This gear turns the forearm of a robot about its own length. It sits on a hollow steel axle of 58.04 mm outside and 26 mm bore, on a seat 24 mm long that starts at the inner ring of a taper roller bearing, whose rim is 70 mm across; the fixed front plate round the bearing ends flush with that ring; an 11-tooth pinion of module 1.5, shifted by +0.4, runs 60.75 mm away from 1 to 27 mm behind that ring, and its teeth thicken by 0.05 mm per millimetre toward the rear so that a spring can wedge out the play. The joint peaks at 100 N m in oil inside a 112 mm chamber, the wheel must come off again to free the bearing and seal in front of it, and 2,000 are needed a year.

The centre distance and pinion lead to 70 teeth, shifted by -0.4 to match, and a tip diameter of 106.8 mm. The teeth are 20 mm wide and thin by 0.05 mm per millimetre toward the rear, the mirror of the pinion's, so both flanks bear along the whole width.

A plain press fit saves key and screws. The 58 mm bore is 0.04 mm tight over 24 mm, which holds over 500 N m at a friction of 0.12, five times the peak. The wheel goes on warm. To get it off, two M8 threads on an 80 mm circle take a puller.

A collar 69 mm across and 4 mm long meets only the bearing's inner ring and keeps the teeth 4 mm clear of the front plate, which stands still. The blank is forged from 16MnCr5, turned, hobbed and case-hardened. The bore is ground last, because hardening moves it.

The model, in CadQuery:

```python
"""Forearm final wheel."""

import math
import cadquery as cq

LEAD_IN = 0.5
TAPER = 0.05
MODULE, TEETH, SHIFT = 1.5, 70, -0.4
START, WIDTH = 4, 20
END = START + WIDTH
HUB_DIAMETER = 69
BORE_DIAMETER = 58
PULLER_RING, PULLER_HOLE = 80, 8  # for a puller, which frees the front plate and its seal


def polar(radius, angle):
    return radius * math.cos(angle), radius * math.sin(angle)


def flank(thinner):
    """(radius, half angle of the tooth) along an involute flank: three points for one arc."""
    pressure, pitch = math.radians(20), MODULE * TEETH / 2
    base = pitch * math.cos(pressure)
    root, top = pitch + MODULE * (SHIFT - 1.25), pitch + MODULE * (SHIFT + 1)
    involute = lambda r: math.tan(math.acos(base / r)) - math.acos(base / r)
    half = (MODULE * (math.pi / 2 + 2 * SHIFT * math.tan(pressure)) - thinner) / (2 * pitch) + involute(pitch)
    return [(r, half - involute(r)) for r in (root + share * (top - root) for share in (0, 0.42, 1))]


def toothed_outline(thinner, level):
    side = flank(thinner)
    step = 2 * math.pi / TEETH
    outline = cq.Workplane("XY", origin=(0, 0, level))
    for k in range(TEETH):
        rising = [polar(r, k * step - a) for r, a in side]
        falling = [polar(r, k * step + a) for r, a in side[::-1]]
        outline = outline.lineTo(*rising[0]) if k else outline.moveTo(*rising[0])
        outline = (
            outline.threePointArc(rising[1], rising[2])
            .lineTo(*falling[0])
            .threePointArc(falling[1], falling[2])
        )
    return outline.close().val()


# Spur teeth, thinner towards the top; a tooth stands on +x
change = TAPER * WIDTH / 2
first = toothed_outline(-change, START)
last = toothed_outline(change, END)
teeth = cq.Workplane(obj=cq.Solid.makeLoft([first, last], True))

hub = (
    cq.Workplane("XY")
    .circle(HUB_DIAMETER / 2)
    .extrude(START)
    .faces("<Z")
    .edges()
    .chamfer(LEAD_IN)
)

# Bore with both of its edges chamfered
r = BORE_DIAMETER / 2
bore = (
    cq.Workplane("XZ")
    .polyline([
        (0, 0), (r + LEAD_IN, 0), (r, LEAD_IN),
        (r, END - LEAD_IN), (r + LEAD_IN, END), (0, END),
    ])
    .close()
    .revolve(360, (0, 0, 0), (0, 1, 0))
)

puller_holes = (
    cq.Workplane("XY", origin=(0, 0, START))
    .polarArray(PULLER_RING / 2, 0, 360, 2)
    .circle(PULLER_HOLE / 2)
    .extrude(WIDTH)
)

result = (
    teeth.union(hub, clean=False)
    .cut(bore, clean=False)
    .cut(puller_holes, clean=False)
)
```
